- Two of these end the travel of a robot's shoulder, one for each direction. Each takes the blow if the control fails.
- Datum: the joint's axis; angles from the middle of a fixed anchor; heights from the ring that carries the anchor.
- Anchor: radii 58 to 72, 20 high, with a radial face at 15° to each side.
- Moving lug: radii 58 to 70.5, reaching down to 2 above the ring. At the end of normal travel its face stands at 63°, and it should touch about 2° later.
- A Ø4 pin stands 8 out of the ring at radius 65.5, 22° to each side.
- Room: radii 57 to 72.5, and 22.5 high.
- Blow: about 95 J at 200°/s, and the drive may still push with its peak of 433 N m. The buffer may be renewed afterwards.
- Closed pocket, indoors. 400 a year.

About 95 J has to go into a small arc of space, so the buffer fills most of it: radii 59.5 to 71.5, 20 mm high, from the anchor's face at 15° round to 61°. That is 53 mm long with a section of 12 × 20 mm.

Polyurethane keeps its volume when it is crushed, and the room's section is 15.5 × 22.5 = 349 mm² against the buffer's 240. So it can shorten by 31%, about 16 mm, before it fills the room and goes almost solid. If the drive is off and it uses all of that, the mean force is 95 / 0.016 = 5.9 kN, or 25 MPa on the section. That calls for a hard polyurethane, 60 Shore D. The crush is an estimate still to be tested.

If the drive still pushes at its peak, it adds 433 / 0.0655 = 6.6 kN. That makes 12.5 kN, or 52 MPa, which is more than I expect the buffer to take within 16 mm. It then goes solid before the arm has stopped, and the anchor and the lug take the rest as a hard blow. So as drawn the buffer misses this need, and it must be of a harder grade, which bears 52 MPa on average over the 16 mm. I'd try 75 Shore D, in a crush test with 95 + 6.6 × 16 = 200 J. The anchor and the lug must be proved for its higher force and for a hard blow, with the drive pushing, before the stop is relied on.

A mould isn't worth its cost for 400 plain arcs a year, so I mill them from plate and drill them. The hole is 3.8 mm for a 4 mm pin, and the grip holds the buffer in place. It goes right through, so the same piece turned over serves the anchor's other side.

The part in build123d (millimetres):

```python
"""Shoulder buffer. 53 long, of 12 x 20: an overrun at full speed, with the drive off, shortens it by almost a third."""

import math
from dataclasses import dataclass
from build123d import *

PITCH = {3: 0.5, 4: 0.7, 5: 0.8, 6: 1, 8: 1.25, 10: 1.5}  # ISO 261 coarse threads
CLEARANCE = {3: 3.4, 4: 4.5, 5: 5.5, 6: 6.6, 8: 9, 10: 11}  # ISO 273 medium holes
CAP_HEAD = {3: (5.5, 2.5), 4: (7, 3), 5: (8.5, 4), 6: (10, 5), 8: (13, 6), 10: (16, 8)}  # ISO 4762: across, key


def polar(r, angle):
    return r * math.cos(math.radians(angle)), r * math.sin(math.radians(angle))


def ring(d, count, start=0):
    return [polar(d / 2, start + 360 * k / count) for k in range(count)]


def up(z, x=0):
    return Plane((x, 0, z), (1, 0, 0), (0, 0, 1))


@dataclass(frozen=True)
class Holes:
    """A pattern of equal holes that go in at a plane. kind: drill, ream, tap, seat (a bore that fits), pocket (flat floor), notch (open to one side) or slot (for a dowel)."""
    plane: Plane
    points: list
    d: float
    depth: float
    kind: str = "drill"
    through: bool = False
    under: float = 3  # pitches of drilled hole under a blind thread; less takes a flat-bottom drill

    def places(self, lift=0):
        return [self.plane.location * Pos(u, v, lift) for u, v in self.points]


@dataclass(frozen=True)
class HollowReducer:
    """A sealed hat-type strain-wave unit with a hollow input shaft. z = 0 is the back of its fixed flange, and its output ring points to +z."""
    size: int
    flange: tuple  # diameter, thickness
    output: float
    length: float  # to the output face
    pilot: tuple  # diameter on both ends, height over the output face
    cup: float
    shaft: float
    bore: float
    bolt: int
    circle: float
    out_circle: float
    adapter_circle: float
    grams: tuple  # flexspline, rollers, circular spline, wave generator

    @property
    def holes(self):
        return ring(self.circle, 12)

    @property
    def out_holes(self):
        return ring(self.out_circle, 16, 180 / 16)

    @property
    def dowel_at(self):
        return [polar(self.circle / 2, 7.5)]

    @property
    def out_dowel_at(self):
        return [(self.out_circle / 2, 0)]


@dataclass(frozen=True)
class Stop:
    """A hard stop: a ring under all of a reducer's screws. Its anchor bears a buffer to each side, and a lug of the arm meets their far ends."""
    reducer: HollowReducer
    radii: tuple
    thick: float
    anchor: float  # half its angle
    high: float  # of anchor and buffers
    span: tuple  # the joint's range

    @property
    def buffer_radii(self):
        return self.radii[0] + 1.5, self.radii[1] - 0.5

    @property
    def buffer_end(self):
        return 180 - (self.span[1] - self.span[0]) / 2 - OVERTRAVEL - STOP_LUG

    @property
    def pins(self):
        return Holes(up(self.thick), [polar(sum(self.buffer_radii) / 2, side * BUFFER_PIN_AT) for side in (1, -1)], DOWEL_D, self.thick, "ream", True)

    @property
    def holes(self):
        """The counterbore in the anchor, those in the ring, and the screw holes."""
        points, bolt, floor = self.reducer.holes, self.reducer.bolt, self.thick - self.reducer.bolt
        return (Holes(up(self.thick + self.high), points[:1], CAP_HEAD[bolt][0] + 0.5, self.high + bolt, "pocket"), Holes(up(self.thick), points[1:], CAP_HEAD[bolt][0] + 0.5, bolt, "pocket"),
                Holes(up(floor), points, CLEARANCE[bolt], floor, through=True))


SHOULDER_RANGE = (-120, 90)
LEAD = 0.5
DOWEL_D = 4
DOWEL_TRAVEL = {3: 1, 4: 2, 6: 2}  # A dowel that only clocks a piece lies in a radial slot, H7 wide and, by its size, so much longer, and leaves the centring to the pilot or the first dowel
OVERTRAVEL, STOP_LUG, BUFFER_PIN_AT = 2, 12, 22  # degrees: from the end of a range to its buffer, half an arm's lug, and the place of a buffer's pin
BUFFER_GRIP = 0.1
H32 = HollowReducer(32, (142, 28), 113, 49, (85, 4.5), 80, 45, 36, 5, 132, 100, 100, (1450, 100, 1350, 600))
SHOULDER_STOP = Stop(H32, (58, 72), 8, 15, 20, SHOULDER_RANGE)


def outline(points, plane=Plane.XY):
    """A closed sketch in which each corner with a third number is rounded to that radius."""
    with BuildSketch(plane) as sketch:
        Polygon(*[p[:2] for p in points], align=None)
        for u, v, *radius in points:
            if radius:
                fillet(sketch.vertices().sort_by_distance((u, v, 0))[0], radius[0])
    return sketch.sketch


def spun(points, plane=Plane.XY):
    """The solid that an outline of radius and height sweeps round the plane's normal."""
    with BuildPart() as solid:
        revolve(outline(points, Plane(plane.origin, plane.x_dir, -plane.y_dir)), Axis(plane.origin, plane.z_dir))
    return solid.part


def dowel_slot(holes):
    """The mouth of a dowel's slot, which points at the plane's origin."""
    (u, v), = holes.points
    with BuildSketch(holes.plane) as slot:
        with Locations((u, v)):
            SlotCenterToCenter(DOWEL_TRAVEL[holes.d], holes.d, rotation=math.degrees(math.atan2(v, u)))
    return slot.sketch


def machine(*patterns):
    """Cuts patterns of holes. Seats get a lead-in, and a blind thread is drilled deeper."""
    for holes in patterns:
        if holes.kind == "slot":
            extrude(dowel_slot(holes), -holes.depth, mode=Mode.SUBTRACT)
            continue
        r, floor = holes.d / 2, -holes.depth
        wall = [(r + LEAD, 0), (r, -LEAD), (r, floor)] if holes.kind == "seat" else [(r, 0), (r, floor)]
        if holes.kind == "tap" and not holes.through:
            core = r - PITCH[holes.d] / 2
            wall += [(core, floor), (core, floor - holes.under * PITCH[holes.d])]
        cutter = spun([(0, 0), *wall, (0, wall[-1][1])])
        with Locations(*holes.places()):
            add(cutter, mode=Mode.SUBTRACT)


def sector(radii, first, last):
    """A piece of a ring, between two angles."""
    with BuildSketch() as sketch:
        Circle(radii[1])
        Circle(radii[0], mode=Mode.SUBTRACT)
        Polygon((0, 0), polar(3 * radii[1], first), polar(3 * radii[1], last), align=None, mode=Mode.INTERSECT)
    return sketch.sketch


def buffer_outline(stop):
    return sector(stop.buffer_radii, stop.anchor, stop.buffer_end)


def buffer_hole(stop):
    return Holes(up(stop.high), stop.pins.points[:1], DOWEL_D - 2 * BUFFER_GRIP, stop.high, through=True)


stop = SHOULDER_STOP

with BuildPart() as piece:
    extrude(buffer_outline(stop), stop.high)
    machine(buffer_hole(stop))

result = piece.part
```
